A telescopic rail carries a sliding door leaf. This part joins the rail to the door frame's header and lets the leaf be hung, set and taken off. Datum: the rail's centreline and middle, in mm.

- Rail: 600 long, 76 high, M5 screws at 85 and 255 either side. Further screws, with washers 10 across, must be reached through the part at 0, 110 and 225 either side.
- Header: two eccentric bushes 12 across, 490 apart, 56 below the centreline at the middle of their throw. Turning them sets the height; at 1.5 up or down they have also moved 1.5 away from the door's middle. Their barrels are 4.5 long under a hexagon head that clamps the part.
- Midway, an M6 lock screw. Its head bears on a link 20 wide and 2 thick, which spans the part's slot and is held by an M5 screw into the part, 45 to one side.
- Setting: 3 sideways and 1.5 up or down.
- Loads with the leaf open: 390 N down on one bush, 145 N up on the other.
- Room: 40 above the centreline, 80 below.
- One design for left and right leaves; 2,000 a year.

The bushes have to hold weight and lift, yet the leaf must come off without removing them. A plate with two bayonet notches does this. Each notch opens downward 20 to one side of its bush, flared by 4 on each side for entry, then runs sideways over it. The notch's upper edge rests on the bush, and a lip 7.7 high below it holds the lift. With the setting at its limit the lip sees 145 x 13.7 / (5 x 7.7² / 6) = 40 MPa.

The plate is S235, laser cut, 600 x 85 and 5 thick: 0.5 more than the barrels, so the bush heads clamp it, and six pitches for the M5 threads. It is zinc plated.

The lock screw's slot is 9.6 wide with 6 of travel, which covers both settings. The notches cover both at once too: with the bushes turned fully up or down, they stand 1.5 nearer the notches' closed ends, so each notch runs 20 + 3 + 1.5 = 24.5 sideways. With a run of 23, only 1.5 of the 3 toward the door's middle would be left. Holes of 11 pass a driver and the inner screws. The threads go right through, so the plate turns over for the other leaf.

The model, in FreeCAD:

```python
"""Rail carrier. Drops over two eccentrics and slides onto them: its notches then hold both weight and lift, and set the centre gap."""

import math

import FreeCAD as App
import Part
from FreeCAD import Vector

PLATE = 5
CLEAR = {3: 3.4, 4: 4.5, 5: 5.5, 6: 6.6}  # clearance holes
BREAK = 0.25  # edge break of the blanks that are too long to tumble, and pass a deburring brush instead
RAIL_L = 600
INNER_SCREWS, OUTER_SCREWS, ACCESS_D = (-225, -110, 0, 110, 225), (-255, -85, 85, 255), 11
CARRIER_UP, CARRIER_DOWN, HEADER_Z, ADJUST = 15, 70, -56, 6  # the header's screws lie below the rail, where a spanner reaches them
ECCENTRICS = (-245, 245)
ECCENTRIC_D = 12
THROW = 1.5
NOTCH_W = ECCENTRIC_D + 0.3
NOTCH_FLARE = 4
NOTCH_SHIFT = 20
LINK_PIVOT = -45


def prism(edges):
    return Part.Face(Part.Wire(edges)).extrude(Vector(0, 0, PLATE))


def line(a, b):
    return Part.LineSegment(a, b).toShape()


def arc(a, b, c):
    return Part.Arc(a, b, c).toShape()


def hole(x, y, d):
    return Part.makeCylinder(d / 2, PLATE, Vector(x, y, 0))


half, edge = NOTCH_W / 2, -CARRIER_DOWN - HEADER_Z
level = ECCENTRIC_D / 2 - half  # the notches' upper edges rest on the eccentrics
travel = NOTCH_SHIFT + ADJUST / 2 + THROW  # turned fully up or down, the eccentrics stand a throw nearer the closed ends

diagonal = half * math.sqrt(0.5)
mouth_left = Vector(-half - NOTCH_FLARE, edge, 0)
mouth_right = Vector(half + NOTCH_FLARE, edge, 0)
left = Vector(-half, level, 0)
top_left = Vector(0, level + half, 0)
top_right = Vector(travel, level + half, 0)
bottom_right = Vector(travel, level - half, 0)
# where the flare meets the lower edge
corner = Vector(half + NOTCH_FLARE * half / (level - edge), level - half, 0)

notch = prism([
    line(mouth_left, left),
    arc(left, Vector(-diagonal, level + diagonal, 0), top_left),
    line(top_left, top_right),
    arc(top_right, Vector(travel + half, level, 0), bottom_right),
    line(bottom_right, corner),
    line(corner, mouth_right),
    line(mouth_right, mouth_left),
])

carrier = Part.makeBox(RAIL_L, CARRIER_UP + CARRIER_DOWN, PLATE, Vector(-RAIL_L / 2, -CARRIER_DOWN, 0))
carrier = carrier.makeFillet(4, [e for e in carrier.Edges if e.BoundBox.ZLength > PLATE / 2])

cuts = [notch.translated(Vector(x - NOTCH_SHIFT, HEADER_Z, 0)) for x in ECCENTRICS]

# the screw that locks the setting
r, s = CLEAR[6] / 2 + THROW, ADJUST / 2
a, b = Vector(-s, HEADER_Z - r, 0), Vector(s, HEADER_Z - r, 0)
c, d = Vector(s, HEADER_Z + r, 0), Vector(-s, HEADER_Z + r, 0)
cuts.append(prism([
    line(a, b),
    arc(b, Vector(s + r, HEADER_Z, 0), c),
    line(c, d),
    arc(d, Vector(-s - r, HEADER_Z, 0), a),
]))

cuts += [hole(x, 0, ACCESS_D) for x in INNER_SCREWS]
cuts += [hole(x, y, 5) for x, y in [(x, 0) for x in OUTER_SCREWS] + [(LINK_PIVOT, HEADER_Z)]]  # tapped M5

carrier = carrier.cut(cuts).Solids[0]

# The outline and the holes, on both sides of the plate
result = carrier.makeChamfer(BREAK, [e for e in carrier.Edges if e.BoundBox.ZLength < PLATE / 2])
Part.show(result)
```
